The first gear of a toy robot's drive sits directly on the motor and meets a crown gear at right angles. Noise matters, since it turns at 9,600 rpm.

Along the motor's axis, from the motor's front face, in mm:
- Shaft: steel, 2 diameter, 8 long. Ten knurled ridges, 2.2 over their tips, run from 2.6 to 6.4.
- The motor's own boss stands out to 1.6.
- Crown gear: acetal, 32 face teeth to suit module 0.5 and 25°. They lie from 4.5 to 5.7, with tips 2.0 and roots 3.2 from the motor's axis.
- Ratio 3.2 to 1.
- Motor: 6 V, 9,600 rpm and 0.16 A idle, 1.5 A stalled. Its stall torque is 7.1 mN m.
- It must never slip or work loose on the shaft.
- Mouldings stray by 0.1.
- 40,000 a year.

The ratio gives 10 teeth. At module 0.5 they measure 6.0 mm over the tips and leave 0.2 mm above the crown gear's roots.

The motor has 6 / 1.5 = 4 ohms, so idling at 1,005 rad/s it makes 6 - 0.16 x 4 = 5.36 V, or 5.3 mN m per ampere. Stalled, that gives 5.3 x (1.5 - 0.16) = 7.1 mN m. Tooth load is small: 7.1 / 2.5 = 2.8 N at stall. Even if one tooth takes it all at its tip, 1.0 mm above a root 0.72 thick and 1.2 wide, the stress is 6 x 2.8 x 1.0 / (1.2 x 0.72²) = 27 MPa, and moist nylon yields at about 45. The grip on the shaft matters more. The bore is 1.98 mm, so the ridges are about 0.2 mm tight on the diameter, twice the moulding error. Only 0.9 mm of wall lies between bore and tooth roots. Nylon is chosen because it yields round the ridges where a brittle plastic would split, and it runs quietly against acetal.

The pinion is 4.6 mm long, though the crown gear touches only 1.2 mm of it. The length covers the whole knurl and also means that the pinion needn't be set exactly along the shaft. A 0.3 mm lead-in starts it straight.

The model, in FreeCAD:

```python
"""Motor pinion. z = 0 is the end with the lead-in; it faces the motor and sits 2.2 mm from the motor's front face."""

import FreeCAD as App
import Part
from FreeCAD import Vector
from math import acos, cos, pi, radians, sin, tan

SNUG = 0.04  # on the round faces that centre a push fit; half of it in hard plastics
LEAD_IN = 0.3
MODULE, PRESSURE_ANGLE, BACKLASH = 0.6, radians(25), 0.06
ADDENDUM, WHEEL_ADDENDUM, TIP_CLEARANCE = 1, 1.15, 0.25  # in modules; WHEEL_ADDENDUM is for shifted gears only, and this pinion isn't shifted
PINION_MODULE = 0.5
PINION_TEETH = 10
PINION_L = 4.6
ROTOR_D = 2


def polar(radius, angle):
    return Vector(radius * cos(angle), radius * sin(angle), 0)


def plain_bore(diameter, bottom, top):
    """A straight bore with a lead-in at its lower end."""
    r = diameter / 2
    lead_in = Part.makeCone(r + LEAD_IN, r, LEAD_IN, Vector(0, 0, bottom))
    bore = Part.makeCylinder(r, top - bottom - LEAD_IN, Vector(0, 0, bottom + LEAD_IN))
    return bore.fuse(lead_in)


def involute(angle):
    return tan(angle) - angle


def half_tooth(teeth, shift, radius, module=MODULE):
    """Half the angle that a tooth takes up at that radius."""
    base = module * teeth / 2 * cos(PRESSURE_ANGLE)
    thickness = module * (pi / 2 + 2 * shift * tan(PRESSURE_ANGLE)) - BACKLASH / 2
    return thickness / (module * teeth) + involute(PRESSURE_ANGLE) - involute(acos(min(base / radius, 1)))


def spur_outline(z, teeth, shift=0, phase=0, module=MODULE):
    """Involute teeth with round roots at height z; a tooth lies on +x, or with phase 0.5 a gap. A positive shift moves the teeth out; this pinion has none."""
    pitch = module * teeth / 2
    own, mate = (WHEEL_ADDENDUM if shift < 0 else ADDENDUM), (WHEEL_ADDENDUM if shift > 0 else ADDENDUM)
    low, tip = pitch + module * (shift - mate), pitch + module * (shift + own)
    foot = max(low, pitch * cos(PRESSURE_ANGLE))
    flank = [(r, half_tooth(teeth, shift, r, module)) for r in (foot, (foot + tip) / 2, tip)]
    step = 2 * pi / teeth
    rise = [polar(r, phase * step - half) for r, half in flank]
    fall = [polar(r, phase * step + half) for r, half in reversed(flank)]
    gap = [polar(r, phase * step + angle) for r, angle in ((low, flank[0][1]), (low - module * TIP_CLEARANCE, step / 2), (low, step - flank[0][1]))]
    tooth = [Part.Arc(*rise), Part.LineSegment(rise[-1], fall[0]), Part.Arc(*fall)]
    if low < foot:
        tooth.append(Part.LineSegment(fall[-1], gap[0]))
    tooth.append(Part.Arc(*gap))
    if low < foot:
        tooth.append(Part.LineSegment(gap[-1], polar(foot, (phase + 1) * step - flank[0][1])))
    edges = [curve.toShape() for curve in tooth]
    outline = Part.Wire([edge.rotated(Vector(0, 0, 0), Vector(0, 0, 1), k * 360 / teeth) for k in range(teeth) for edge in edges])
    return Part.Face(outline).translated(Vector(0, 0, z))


pinion = spur_outline(0, PINION_TEETH, module=PINION_MODULE).extrude(Vector(0, 0, PINION_L))
pinion = pinion.cut(plain_bore(ROTOR_D - SNUG / 2, 0, PINION_L))

result = pinion
Part.show(result)
```
